The drive and cables of a robot's wrist lie behind two plastic covers, one on each side of the forearm. The joint must meet IP40 and keep out most of the dust, and it may see a little grease. Design the seal between cover and casting: two per robot, 1,600 a year.

Datum is the wrist axis. The cover's edge follows two circles joined by their tangents: 75 mm radius on the axis, and 64 mm radius 162.5 mm behind it. The casting's flat rim runs from 1 mm outside that outline to 11 mm inside it. The cover presses on the outermost 2.5 mm inside the outline and on a patch round each screw. Six M4 screws pass through: at 69.5 mm from the axis, in front, above and below; and at 58.5 mm from the rear centre, behind, above and below. On one side of the forearm a 5 mm hole also runs through the rim to the outside, 69.5 mm from the axis and 30 degrees above the front; with the cover off, it takes a pin that sets the wrist's zero. Covers come off for service and go back on.

A flat ring cut from nitrile sheet suits this. Nitrile bears grease and recovers when a cover is removed. A steel-rule die cuts outline, window and holes in one stroke, and is cheap enough for 1,600 a year.

The ring takes the full 11 mm inside the outline, although between the screws the cover presses only on the outer 2.5 mm. A narrow strip would have no room for the screws, and would stretch and wander as it was laid in place. At this width the screws hold it in position.

Over the hole for the zero pin the ring alone does not hold IP40. The hole ends 0.5 mm inside the strip that the cover presses, so only loose rubber lies on it, and a 1 mm test wire can lift that from outside. So a plug of nitrile cord closes the hole, 5.5 mm across and 10 mm long: one per robot, 800 a year. It is greased and pushed in flush with the rim, under the ring. Squeezed to 5 mm across, it leaves the wire no gap and grows to 12 mm long, which in a wall of 15 mm stays clear of the wrist. Before the zero is set, the wrist is bent down and a rod pushes the plug out from the hole's other end.

The holes are 4.5 mm, which leaves 3.25 mm of rubber on each side. The sheet is 1 mm thick and is squeezed to about 0.8 mm. That takes up small unevenness of a moulded edge without pushing the thin cover out of shape. The outline is the same seen from either face, so one piece fits both sides.

The model, in CadQuery:

```python
"""Wrist gasket."""

import math
import cadquery as cq

CLEARANCE = {3: 3.4, 4: 4.5, 5: 5.5, 6: 6.6, 8: 9, 10: 11, 12: 13.5}

J5_CENTRES = 162.5
FORK_R, TAIL_R, FORK_RIM = 75, 64, 11
FORK_SCREW_R, TAIL_SCREW_R = FORK_R - FORK_RIM / 2, TAIL_R - FORK_RIM / 2
COVER_SCREWS = [
    (0, -FORK_SCREW_R),
    (FORK_SCREW_R, 0),
    (0, FORK_SCREW_R),
    (-J5_CENTRES, TAIL_SCREW_R),
    (-J5_CENTRES - TAIL_SCREW_R, 0),
    (-J5_CENTRES, -TAIL_SCREW_R),
]
GASKET = 1  # under it, a separate nitrile plug, 5.5 x 10, closes the zero pin's hole


def fork(fork_r, tail_r):
    """The fork's outline: two arcs joined by their common tangents."""
    c = (tail_r - fork_r) / J5_CENTRES
    s = math.sqrt(1 - c**2)
    return (
        cq.Workplane("XY")
        .moveTo(fork_r * c, -fork_r * s)
        .threePointArc((fork_r, 0), (fork_r * c, fork_r * s))
        .lineTo(-J5_CENTRES + tail_r * c, tail_r * s)
        .threePointArc((-J5_CENTRES - tail_r, 0), (-J5_CENTRES + tail_r * c, -tail_r * s))
        .close()
    )


window = fork(FORK_R - FORK_RIM, TAIL_R - FORK_RIM).extrude(GASKET)
screw_holes = cq.Workplane("XY").pushPoints(COVER_SCREWS).circle(CLEARANCE[4] / 2).extrude(GASKET)

result = fork(FORK_R, TAIL_R).extrude(GASKET).cut(window).cut(screw_holes)
```
